The lid of a mould carrier hangs on two hinge legs behind its rear tube. Fill the space between leg and tube so that the leg's force gets into the tube safely.

The tube is 80 mm high with a 4 mm wall. From its rear face, the leg's front edge is 25 mm back and the hinge axis 50 mm back. The leg is a 20 mm plate on edge, centred 147 mm from the carrier's centre plane. A cover pad lies on the tube's top and over the space, from 90 to 225 mm from that plane, and is fixed to this part.

Clamping pulls each leg down with 5.9 kN, 40,000 times a year. Two per lid, 240 a year.

The danger is the thin tube wall. The pull acts 50 mm behind it and makes a moment of 295 N m, which the top and bottom edges of the joint take as 3.7 kN each over 80 mm of height. Through the leg's own 20 mm edge that would be 184 N per mm of wall. Spread over 135 mm it is 27.

So the block uses the whole width under the pad, 135 mm, and the tube's full height, 80 mm. Its 25 mm thickness fills the gap to the leg.

This is a stock section, 80 x 25 mm flat in S235. It is sawn to length with square ends and welded to tube, leg and pad, with no holes or machining.

CAD program (CadQuery, mm):

```python
"""Leg backing. The origin is the block's middle: X runs along the tube, Y up its height and Z from leg to tube."""

import cadquery as cq

BASE_L = 600
BACKING_T = 8
POST_W = 60
POST_X = BASE_L / 2 + BACKING_T + POST_W / 2
HINGE_X = -POST_X
LID_REAR = -288
LID_TUBE_H = 80
LEG_W = 50
LEG_BACKING_T = LID_REAR - HINGE_X - LEG_W / 2
PAD_W = 135

result = cq.Workplane("XY").box(PAD_W, LID_TUBE_H, LEG_BACKING_T)
```
